Microscope slides travel through our stainer standing upright in a rack. Each rack must take at least 25 slides of 76 x 26 x 1 mm (ISO 8037), standing on their short edge. Reagent has to reach both faces and drain off quickly when the rack is lifted.

The rack sits in a U-shaped steel hanger, which carries it from below on a strip 8 mm wide along the middle. The hanger's legs are 105.1 mm apart inside and 1.5 mm thick. Each leg has a central window 4.4 mm wide, from 26 to 30.5 mm above the rack's underside. The rack must stay in the hanger when slides are pulled out.

The bath leaves 41 mm across the rack. The top 20 mm of each slide carries a label and stays free.

Thirty slides weigh about 1.5 N. The rack stands in water, ethanol and xylene at 15 to 40 °C and is washed at up to 65 °C. Two go with each machine, 600 a year. There is money for one simple production tool.

Thirty pairs of slots would be slow to machine, so the rack is moulded in acetal, which stands up to the solvents. At 3.4 mm pitch, 30 slots make it 104.7 mm long. One more would not fit between the hanger's legs.

Slides are held only at their edges, by teeth 3 mm deep. The middle 21 mm stays open to the reagent, with 2.4 mm between slides that stand upright. Their play in the slots lets them lean, and two neighbours can touch at their top edges. About 0.5 mm is then left between them just below the labels, and more further down. Reagent still reaches both faces, but hangs in so narrow a gap when the rack is lifted: 0.5 mm can hold up about 29 mm of water. As drawn, the rack therefore misses the need to drain quickly. Before the mould is cut, it must change to 25 slots at 4.125 mm pitch, 1.7 mm wide just under the flare and about 1.2 mm at the floor. The rack keeps its length, and two slides that lean together then stay about 0.9 mm apart at their top edges and 1.5 mm just below the labels. Each slot narrows from 2.1 mm at the top to about 1.6 mm at the floor, which is the mould's draft. The top 1 mm flares to 3.1 mm to lead a slide in.

The rack is 30 mm high and leaves 48 mm of each slide standing clear, label included. Two windows 5 mm wide drain the floor. The 9 mm bar between them lies over the hanger's strip, so the strip does not cover them.

A barb on each end stands out 1 mm and snaps into the leg's window. It sits at the rim, where the rack is widest, so there is no undercut. Inside and outside share the same draft, which keeps the side walls at 2 mm.

The model, in CadQuery:

```python
"""Rack."""

import math

import cadquery as cq

SLOTS, SLOT_PITCH, SLOT_SPAN, TOOTH, TOOTH_LAND = 30, 3.4, 27.2, 1.3, 0.3  # slide slot: 2.1 wide just under its flared mouth
RACK_H, RACK_WALL, RACK_DRAFT, BARB_W, BARB_OUT = 30, 2, 0.55, 4, 1
RACK_L = SLOTS * SLOT_PITCH - TOOTH + 2 * RACK_WALL


def rack_room():
    """The slide slots and the two drain windows under them."""
    depth = RACK_H - RACK_WALL
    growth = 2 * depth * math.tan(math.radians(RACK_DRAFT))  # the teeth thicken towards the floor
    teeth = (
        cq.Workplane("XY", origin=(0, 0, RACK_WALL))
        .rarray(SLOT_PITCH, SLOT_SPAN, SLOTS - 1, 2)
        .rect(TOOTH + growth, 6 + growth)
        .extrude(depth, taper=RACK_DRAFT)
    )
    slots = (
        cq.Workplane("XY", origin=(0, 0, RACK_H))
        .rect(RACK_L - 2 * RACK_WALL, SLOT_SPAN)
        .extrude(-depth, taper=RACK_DRAFT)
        .cut(teeth)
    )
    windows = (
        cq.Workplane("XY", origin=(0, 0, RACK_WALL))
        .rarray(1, 14, 1, 2)
        .rect(RACK_L - 12 - 2 * 2, 5 - 2 * 2)
        .offset2D(2)
        .extrude(-RACK_WALL, taper=3)
    )
    return slots.union(windows)


def lead_ins():
    """The flared mouths of the slide slots."""
    bottom, top = (SLOT_PITCH - TOOTH) / 2 - 0.1, (SLOT_PITCH - TOOTH_LAND) / 2
    mouth = (
        cq.Workplane("XZ")
        .polyline([(-top, RACK_H), (-bottom, RACK_H - 1.2), (bottom, RACK_H - 1.2), (top, RACK_H)])
        .close()
        .extrude((SLOT_SPAN - 0.4) / 2, both=True)
        .val()
    )
    return cq.Workplane("XY").rarray(SLOT_PITCH, 1, SLOTS, 1).eachpoint(lambda loc: mouth.moved(loc))


end, low = RACK_L / 2, RACK_H - 5

barbs = (
    cq.Workplane("XZ")
    .polyline([
        (-end - BARB_OUT, RACK_H),
        (-end - BARB_OUT, RACK_H - 0.6),
        (1 - end, low),
        (end - 1, low),
        (end + BARB_OUT, RACK_H - 0.6),
        (end + BARB_OUT, RACK_H),
    ])
    .close()
    .extrude(BARB_W / 2, both=True)
)

result = (
    cq.Workplane("XY", origin=(0, 0, RACK_H))
    .rect(RACK_L - 2 * RACK_WALL, SLOT_SPAN)
    .offset2D(RACK_WALL)
    .extrude(-RACK_H, taper=RACK_DRAFT)
    .faces("<Z")
    .edges()
    .fillet(1.2)
    .union(barbs)
    .cut(rack_room())
    .cut(lead_ins())
)
```
